The first gear of a two-stage reducer sits in the end of a hollow input hub and drives three planets. Take z = 0 at the hub's end face, toward the planets.

- Hub: 12 mm bore, free for 14 mm behind z = 0, with a keyway for a 4 x 4 x 10 mm key.
- Planets: 45 teeth, module 0.8, spur, 20 degrees, from z = 1 to 13, with their axes 25.2 mm from the sun's.
- A flat end of the next stage turns at z = 14, at a seventh of the sun's speed. That stage floats slightly along the axis, and the sun has to stop it from this side.
- Torque: 7.2 N m at peak, reversing, at 3,000 rpm.
- Teeth can't be ground after hardening. Grease for life.

Yearly need: 300.

The centre distance gives 2 x 25.2 / 0.8 - 45 = 18 teeth. At the peak each planet takes 7.2 / 3 / 0.0072 = 333 N, and every sun tooth meets a planet more than twice a turn, so wear counts most. 16MnCr5 is turned, hobbed and case hardened, then the shank is ground.

The shank is 13 mm long and 12.02 mm across, for a light press fit that centres the gear. The key carries the torque if the fit slips. Its keyway is 2.5 mm deep.

Tooth roots lie at 12.4 mm, just above the shank, so the hob can run out over it without a relief groove. The teeth are 13.5 mm wide and cover the planets with some to spare at both ends.

On the front face a button, 0.3 mm high and tapering to 8 mm, leaves 0.2 mm to the next stage. When the two touch they rub near the axis, at half the radius of the tooth tips.

CAD program (FreeCAD, mm):

```python
"""First sun. Here z = 0 is the free end of the shank, 13 mm behind the hub's end face; Z runs toward the planets."""

import math
import FreeCAD as App
import Part
from FreeCAD import Vector

SUN_1_PRESS = 0.02
SUN_1_KEY = (4, 10)
KEY_DEPTH = {4: 2.5, 6: 3.5}
MODULE, PRESSURE_ANGLE, BACKLASH = 0.8, 20, 0.025
SUN_1_TEETH = 18
SUN_1_SHANK = 12
SUN_1_SHANK_L = 13
SUN_1_W = 13.5
SUN_KEY_FROM = 1.5
SUN_BUTTON = (11, 0.3, 8)             # foot, height, top: this button stops the next stage, which floats along the axis
SUN_1_EDGE = 0.3                      # lead-in chamfer on every sharp edge


def tip_d(teeth):
    return MODULE * (teeth + 2)


# A step is (diameter, to z), or (diameter, to z, end diameter) for a cone; the first starts at z = 0.
SUN_1 = [
    (SUN_1_SHANK + SUN_1_PRESS, SUN_1_SHANK_L),
    (tip_d(SUN_1_TEETH), SUN_1_SHANK_L + SUN_1_W),
    (SUN_BUTTON[0], SUN_1_SHANK_L + SUN_1_W + SUN_BUTTON[1], SUN_BUTTON[2]),
]


def contour(steps, edge):
    """The corners of an outside in the XZ plane, from axis to axis, with its sharp edges broken."""
    path, z = [Vector(0, 0, 0)], 0
    for d, to, *end in steps:
        path += [Vector(d / 2, 0, z), Vector((end[0] if end else d) / 2, 0, to)]
        z = to
    path.append(Vector(0, 0, z))
    points = [path[0]]
    for a, b, c in zip(path, path[1:], path[2:]):
        size = min(edge, a.distanceToPoint(b) / 2, b.distanceToPoint(c) / 2)
        u, v = (b - a).normalize(), (c - b).normalize()
        if v.cross(u).y > 0.99:
            points += [b - u * size, b + v * size]
        else:
            points.append(b)
    return points + [path[-1]]


def turned(steps, edge):
    """The half section of a turned shape, revolved about Z."""
    points = contour(steps, edge)
    half = Part.Face(Part.makePolygon(points + points[:1]))
    return half.revolve(Vector(0, 0, 0), Vector(0, 0, 1), 360)


def polar(radius, angle):
    return Vector(radius * math.cos(math.radians(angle)), radius * math.sin(math.radians(angle)), 0)


def flanks(teeth, inner, outer, thicker):
    """For each involute tooth, three points up one flank and three down the other."""
    pressure = math.radians(PRESSURE_ANGLE)
    base = MODULE * teeth / 2 * math.cos(pressure)

    def half_angle(radius):
        roll = math.acos(min(base / radius, 1))
        return math.degrees((math.pi / 2 + thicker / MODULE) / teeth + math.tan(pressure) - pressure - math.tan(roll) + roll)

    radii = (inner, MODULE * teeth / 2, outer)
    return [[polar(r, 360 * k / teeth - half_angle(r)) for r in radii] + [polar(r, 360 * k / teeth + half_angle(r)) for r in radii[::-1]] for k in range(teeth)]


def toothed(teeth, z):
    """The outline through the flanks of all teeth."""
    edges = []
    for tooth, following in zip(teeth, teeth[1:] + teeth[:1]):
        edges += [
            Part.Arc(*tooth[:3]).toShape(),
            Part.LineSegment(tooth[2], tooth[3]).toShape(),
            Part.Arc(*tooth[3:]).toShape(),
            Part.LineSegment(tooth[5], following[0]).toShape(),
        ]
    outline = Part.Face(Part.Wire(edges))
    outline.translate(Vector(0, 0, z))
    return outline


def tooth_gaps(teeth, z, width):
    """What the hob takes out of a spur gear's blank."""
    outline = toothed(flanks(teeth, MODULE * (teeth / 2 - 1.25), tip_d(teeth) / 2 + 0.05, -BACKLASH), z)
    ring = Part.makeCylinder(tip_d(teeth) / 2 + 1, width, Vector(0, 0, z))
    return ring.cut(outline.extrude(Vector(0, 0, width)))


def shaft_keyway(shaft_d, key, start, length):
    """A keyway with round ends on the +X side of a shaft."""
    x = shaft_d / 2 - KEY_DEPTH[key[0]]
    r = key[0] / 2
    low, high = start + r, start + length - r
    floor = Part.Face(Part.Wire([
        Part.Arc(Vector(x, -r, low), Vector(x, 0, start), Vector(x, r, low)).toShape(),
        Part.LineSegment(Vector(x, r, low), Vector(x, r, high)).toShape(),
        Part.Arc(Vector(x, r, high), Vector(x, 0, start + length), Vector(x, -r, high)).toShape(),
        Part.LineSegment(Vector(x, -r, high), Vector(x, -r, low)).toShape(),
    ]))
    return floor.extrude(Vector(key[0], 0, 0))


sun = turned(SUN_1, SUN_1_EDGE)
# the seam lies in a tooth gap, opposite the keyway
sun.rotate(Vector(0, 0, 0), Vector(0, 0, 1), 180 + 180 / SUN_1_TEETH)
sun = sun.cut(tooth_gaps(SUN_1_TEETH, SUN_1_SHANK_L, SUN_1_W))
sun = sun.cut(shaft_keyway(SUN_1_SHANK, SUN_1_KEY, SUN_KEY_FROM, SUN_1_KEY[1]))

result = sun
Part.show(result)
```
